Design the finger pocket for one end of a window cleaning robot, where a user's fingertips take half of its 1.3 kg to lift it off the pane. With x outwards from the robot's centre and z up from the glass, the pocket fills an opening in a 2 mm wall whose face stands at x = 60 at z = 72 and leans 5° back towards the centre. The opening is 31 mm wide, runs from z = 72.15 to 79.6 at its sides and 81.2 in the middle, and narrows inwards by 1° a side; a floor at z = 72 meets the foot of the wall. Inside, the room ends at x = 42. The part is seen, gets damp hands and sun, and is made 120,000 times a year.

A closed cup lets nothing reach the inside of the robot, but the brief's opening is too low to give fingers a sure hold, so the cup is drawn for one that is 10 mm higher.

The cup is moulded in ASA with 1.1 mm side walls and a 1.2 mm back. Plain ABS fades and grows brittle in the sun; ASA stands it far better and shrinks about as much, but costs somewhat more. The cup ends at x = 48 and leaves a pocket about 28 mm wide. In the brief's opening the pocket would be only 5 mm high at its ends and 6.5 mm in the middle. Adult fingertips are roughly 10 to 15 mm thick, so only their very ends would go in. The cup's upper wall and the flange therefore stand 10 mm higher, for an opening that runs up to z = 89.6 at its sides and 91.2 in the middle. The shell's designer is asked to raise the top of the opening and the shell above it by these 10 mm, which makes the robot taller. Without that the cup doesn't go in. The floor stays, because the switch and the power jack set in it at one end would strike the gear case if they came down as far. The pocket is 15 mm high at its ends and 16.5 mm in the middle, and the hold is still to be tried by hand. Its walls follow the opening's 1° taper, so the core draws straight out.

A 1.2 mm flange, 33 mm wide, laps the opening by 1 mm at the sides and top. There is no lap below, because the floor is in the way.

Two barbs hold it, one in the middle of the upper wall and one in the middle of the lower. These are the longest walls and give most easily as the part is pushed in. Each barb is 6 mm wide, has a 2 mm ramp and catches about 0.5 mm behind the wall. Two slides form the barbs' backs.

The part in build123d (millimetres):

```python
"""Grip insert."""

import functools
import math
from build123d import *

WALL = 2
DRAFT = 1
TRIM_T, TRIM_LAP, TRIM_PLAY = 1.2, 1, 0.15
BARB = 0.5
RECESS_X = 60
RECESS_Z = 72
RECESS_LEAN = 5
GRIP_HALF, GRIP_SHOULDER_Z, GRIP_TOP_Z, GRIP_DEPTH = 16.5, 90.6, 92.2, 12  # for an opening 10 mm higher than the brief's, which lets fingertips in
GRIP_BARB_W = 6


def tan(degrees):
    return math.tan(math.radians(degrees))


def outline(points):
    with BuildSketch() as face:
        with BuildLine():
            Polyline(*points, close=True)
        make_face()
    return face.sketch


def arch(foot, half, bottom, shoulder, top, inset, corner):
    """The outline of an insert: flat below, arched above."""
    with BuildSketch() as face:
        with BuildLine():
            Polyline((inset - half, shoulder - inset), (inset - foot, bottom), (foot - inset, bottom), (half - inset, shoulder - inset))
            ThreePointArc((half - inset, shoulder - inset), (0, top - inset), (inset - half, shoulder - inset))
        make_face()
        fillet(face.vertices(), corner)
    return face.sketch


def tunnel(plane, near, far, depth):
    """A drafted passage from one outline on the plane to another, so far behind it."""
    with BuildPart() as body:
        loft([plane * near, plane.offset(-depth) * far], ruled=True)
    return body.part


GRIP_PLANE = Plane.YZ.offset(RECESS_X + 3)
GRIP_BARBS = [(RECESS_X - WALL - 0.15 - (z - RECESS_Z) * tan(RECESS_LEAN), z, way) for z, way in ((RECESS_Z + 0.15 + TRIM_PLAY, -1), (GRIP_TOP_Z - TRIM_LAP - TRIM_PLAY, 1))]


def grip_passage(inset, depth):
    """The opening for a grip insert, less an inset."""
    half = GRIP_HALF - TRIM_LAP
    near, far = (arch(half, half, RECESS_Z + 0.15 + k, GRIP_SHOULDER_Z - TRIM_LAP, GRIP_TOP_Z - TRIM_LAP, k, 1) for k in (inset - 3 * tan(DRAFT), inset + depth * tan(DRAFT)))
    return tunnel(GRIP_PLANE, near, far, 3 + depth)


def before_recess_wall(offset):
    return Plane((RECESS_X + offset, 0, RECESS_Z), x_dir=(0, 1, 0), z_dir=(1, 0, tan(RECESS_LEAN)))


@functools.cache
def make_grip_insert():
    with BuildPart() as flange:
        extrude(GRIP_PLANE * arch(GRIP_HALF, GRIP_HALF, RECESS_Z + 0.15 + TRIM_PLAY - 0.05, GRIP_SHOULDER_Z, GRIP_TOP_Z, 0, 1.2), -6)
        split(bisect_by=before_recess_wall(0), keep=Keep.TOP)
        with Locations((GRIP_BARBS[1][0] + WALL + 0.2, 0, GRIP_TOP_Z)):  # an upright flat, along which the upper barb's slide draws
            Box(1, GRIP_BARB_W + 1, 2 * TRIM_LAP + 1, align=(Align.MAX, Align.CENTER, Align.CENTER), mode=Mode.SUBTRACT)
    with BuildPart() as cup:
        add([grip_passage(TRIM_PLAY, GRIP_DEPTH), flange.part])
        split(bisect_by=before_recess_wall(TRIM_T), keep=Keep.BOTTOM)
        for x, z, way in GRIP_BARBS:  # in the middle of the long walls, which give
            barb = [(0, -0.6), (0, BARB + TRIM_PLAY), (0.4, BARB + TRIM_PLAY), (2.5, -0.3), (2.5, -0.6)]
            extrude(Plane.XZ * outline([(x - back, z + way * out) for back, out in barb]), GRIP_BARB_W / 2, both=True)
        add(grip_passage(TRIM_PLAY + 1.1, GRIP_DEPTH - TRIM_T), mode=Mode.SUBTRACT)
    return cup.part


result = make_grip_insert()
```
